A small robot car steers its front wheels on two upright knuckles. Each turns in the deck above and in this part below. The origin is midway between the pivots, x rearward, mm.

Requirements:
- Guide a knuckle tab, 3.9 × 3 mm in section, at (0, ±45), through ±45°.
- Hang from four M3 standoffs at (0, ±35) and (35, ±15).
- Take about 8 N sideways at each pivot. The deck carries the wheel's weight.
- Clear the front tyres, 67 mm diameter and 26 mm wide, at full lock. Toward each side they fall to 65.6 mm diameter, and their shoulders are rounded to 3.6 mm radius. Their inner faces lie 4 mm inboard of the pivots and their axles 11.5 mm above this part's top face. The rims are hollow from the inner face, 46.6 mm across and 20 mm deep round a 17 mm hub, so the pivots lie inside them.
- Let a screwdriver reach a servo screw with a 3.8 mm head, straight above the origin.
- Dry indoor use; 3,000 a year, low cost.

Eight newtons is very little: across a pivot hole, (13 − 5.2) × 2 mm of material sees about 0.5 MPa. So 2 mm black acrylic is enough, and it comes off the laser finished, with no paint.

The tab measures 4.9 mm across its corners, so the holes are 5.2 mm. Each lies in the rounded end of a 13 mm wide arm, which also takes a standoff.

The tyres shape the rest. The arm's flanks run at 45°, parallel to the tyre's inner face at full lock and 2.7 mm from it. Beside the tyres the body is drawn in from 41 to 38 mm wide, which leaves about 2.7 mm at their rounded shoulders. The arms' ends reach 10.5 mm into the hollow rims, over 4 mm inside the bore. A 6 mm hole at the origin lets the screwdriver through. The front end also has a 32 × 4 mm cross slot.

The part in OpenSCAD (millimetres):

```openscad
// Front plate.

$fn = 96;

SIDES = [-1, 1];  // left, right
T = 2;
HOLE_M3 = 3.2;
CORNER_R = 1.5;
PIVOT_Y = 45;
PIVOT_HOLE = 5.2;
ARM_R = 6.5;
ARM_ROOT_Y = 29;
BODY_X = 40.5;
FRONT_POSTS = [for (p = [[0, 35], [35, 15]], s = SIDES) [p[0], s * p[1]]];
CHIN_X = -39.5;
CHIN_Y = 20.5;
CHIN_SLOT = [-34.5, 32, 4];
// room for the tyres at full lock, and a way to the spline screw
TYRE_RELIEF = 1.5;
RELIEF_X = [23, 29];
DRIVER_ACCESS = 6;
eps = 0.01;

// A closed outline, anticlockwise, from its right half.
function both_sides(half) = concat(
    [for (p = half) [p[0], -p[1]]],
    [for (i = [len(half) - 1 : -1 : 0]) half[i]]
);

function front_half(nose_x, neck_y) =
    let (flare = ARM_R + ARM_ROOT_Y - neck_y)
    [
        [nose_x, neck_y], [-flare, neck_y], [-ARM_R, ARM_ROOT_Y], [-ARM_R, PIVOT_Y],
        [ARM_R, PIVOT_Y], [ARM_R, ARM_ROOT_Y], [flare, neck_y]
    ];

module rounded_rectangle(size, r) {
    offset(r = r)
        square([size[0] - 2 * r, size[1] - 2 * r], center = true);
}

PIVOTS = [for (s = SIDES) [0, s * PIVOT_Y]];

near = RELIEF_X[0];
far = RELIEF_X[1];
waist = CHIN_Y - TYRE_RELIEF;
half = concat(
    [[CHIN_X, CHIN_Y], [-far, CHIN_Y]],
    front_half(-near, waist),
    [[near, waist], [far, CHIN_Y], [BODY_X, CHIN_Y]]
);

module outline() {
    intersection() {
        polygon(both_sides(half));
        // only the four outer corners of the body are rounded
        union() {
            translate([(CHIN_X + BODY_X) / 2, 0])
                rounded_rectangle([BODY_X - CHIN_X, 2 * CHIN_Y], CORNER_R);
            square([2 * far, 2 * PIVOT_Y + 2], center = true);
        }
    }
    for (p = PIVOTS)
        translate(p) circle(ARM_R);
}

module plate() {
    difference() {
        linear_extrude(T) outline();
        translate([0, 0, -eps])
            linear_extrude(T + 2 * eps) {
                for (p = PIVOTS)
                    translate(p) circle(PIVOT_HOLE / 2);
                translate([CHIN_SLOT[0], 0])
                    rounded_rectangle([CHIN_SLOT[2], CHIN_SLOT[1]], CORNER_R);
                for (p = FRONT_POSTS)
                    translate(p) circle(HOLE_M3 / 2);
                circle(DRIVER_ACCESS / 2);
            }
    }
}

plate();
```
